Two push rods of a wiper linkage snap onto one stud on the motor's crank; we need that stud, 500,000 a year.

Heights are from the crank's upper face. The rods' plastic sockets fit balls of 16.5 mm, with centres at 4.5 and 16 mm. Nothing may stand above 24 mm. The crank is a 4.5 mm plate of S355, 26 mm wide, and its hole can be shaped to suit you. Nothing may project below the crank, which passes close over clamp screws.

The rods pull with up to 521 N together when the blades jam, and 875 N in a cold jam; take all of it on the upper ball. The sockets swivel at every turn, for 1.5 million turns. The stud sits in road spray at -30 to 80 °C.

Smooth balls, a tight joint in a thin plate, and nothing below it: I cold-head the stud from C10C, which is ductile enough to rivet. The waist between the balls is an undercut that heading dies cannot release, so it is turned. Tumbling and nickel plating give the sockets a smooth, rust-resistant face.

The two balls run into each other with a 0.8 mm radius, at a waist of about 12.4 mm. The lower ball is cut flat at the crank, which makes a seat 13.8 mm across. The top is cut flat at 21.5 mm.

An 8 mm shank fills the crank's hole and is riveted flush into a 90 degree countersink, 11 mm wide. The program shows it riveted. The loose stud has a plain shank, 7.85 mm across to enter the hole and 5.3 mm long, which holds the 258 mm³ that fill hole and countersink. With 875 N on the upper ball, the moment at the crank is 14 N·m. The shank alone would bend at 14,000 / 50 mm³ = 280 MPa. The clamped seat takes part of that; the joint should be tested in the cold jam.

The part in CadQuery (millimetres):

```python
"""Ball stud, drawn as riveted into the crank; the loose stud has a plain shank."""

from math import sqrt
import cadquery as cq

CRANK_T = 4.5
BALL_D, BALLS, STUD_H, NECK_R = 16.5, (4.5, 16), 21.5, 0.8
STUD_D, STUD_SINK = 8, 11  # riveted flush, to pass over the clamp's screws


def stud_balls():
    """Half the section of the two ball seats, above the crank."""
    r = BALL_D / 2
    low, high = BALLS
    mid = (low + high) / 2
    neck_x = sqrt((r + NECK_R) ** 2 - (mid - low) ** 2)  # centre of the neck's fillet
    k = r / (r + NECK_R)
    return (
        cq.Workplane("XZ")
        .moveTo(0, 0)
        .lineTo(sqrt(r**2 - low**2), 0)
        .threePointArc((r, low), (k * neck_x, low + k * (mid - low)))
        .threePointArc((neck_x - NECK_R, mid), (k * neck_x, high - k * (high - mid)))
        .threePointArc((r, high), (sqrt(r**2 - (STUD_H - high) ** 2), STUD_H))
        .lineTo(0, STUD_H)
        .close()
    )


# the shank, with a 90 degree countersunk head at the crank's far face
shank = (
    cq.Workplane("XZ")
    .polyline([
        (0, -CRANK_T),
        (STUD_SINK / 2, -CRANK_T),
        (STUD_D / 2, -CRANK_T + (STUD_SINK - STUD_D) / 2),
        (STUD_D / 2, 0),
        (0, 0),
    ])
    .close()
    .revolve(360, (0, 0), (0, 1))
)

result = stud_balls().revolve(360, (0, 0), (0, 1)).union(shank)
```
